Please close the open pockets in the front of a pallet frame, to keep dirt out and give the product a clean face. It takes no working load, but two pull-off screws clamp through it.

The datum is the middle of the frame's lower edge. The frame is 152 mm wide, with its lower corners cut off 5 mm at 45°. Pockets reach 70 mm each side and 113 mm up, and a seat that must stay free begins at 115.5 mm. M5 threads are at 30 mm each side, 7.5 mm up, and at 70 mm each side, 26.5 mm up. The pull-off screws are M6 at 70 mm each side, 86 mm up, under 12 mm washers. Every gram is accelerated, so aim below 100 g. Indoor use, 1,000 a year.

A flat sheet does the whole job. In 1.5 mm aluminium 5052 it weighs about 70 g (152 x 115 x 1.5 mm); the same sheet in steel would be 200 g, over the limit.

It follows the frame's outline, cut corners included, and ends 115 mm up. That overlaps the pockets by 2 mm and stays 0.5 mm clear of the seat above.

All six holes are plain clearance holes, 5.5 mm for M5 and 6.6 mm for M6, so the sheet finds its place on the screws without fitting. The two M6 screws clamp it in its upper half, and no further fixings are needed there.

Laser cutting takes outline and holes in one go with no tool to pay for. The sheet is deburred and powder coated for the clean face.

The model, in FreeCAD:

```python
"""Front cover, drawn flat: from the middle of the frame's lower edge, Y runs up the frame and Z out of its front."""

import FreeCAD as App
import Part
from FreeCAD import Vector

SIDES = (-1, 1)
CLEARANCE = {3: 3.4, 5: 5.5, 6: 6.6}
WIDTH = 152
HALF = WIDTH / 2
CORNER = 5
COVER_T, COVER_H = 1.5, 115
COVER_SCREWS = [(s * x, z) for s in SIDES for x, z in ((30, 7.5), (70, 26.5))]
COVER_THREAD = 5
GRIP_X = 70
GRIP_Z = 86
GRIP_THREAD = 6


def handed(corners, side):
    return [(side * u, v) for u, v in corners]


def symmetric(half):
    return half + handed(half, -1)[::-1]


COVER_FACE = symmetric([(HALF - CORNER, 0), (HALF, CORNER), (HALF, COVER_H)])


def outline(corners):
    """A face through the corners."""
    points = [Vector(u, v, 0) for u, v in corners]
    return Part.Face(Part.makePolygon(points + points[:1]))


def hole(x, y, thread):
    return Part.makeCylinder(CLEARANCE[thread] / 2, COVER_T + 2, Vector(x, y, -1))


cover = outline(COVER_FACE).extrude(Vector(0, 0, COVER_T))
holes = [hole(x, y, COVER_THREAD) for x, y in COVER_SCREWS]
holes += [hole(s * GRIP_X, GRIP_Z, GRIP_THREAD) for s in SIDES]

result = cover.cut(holes)
Part.show(result)
```
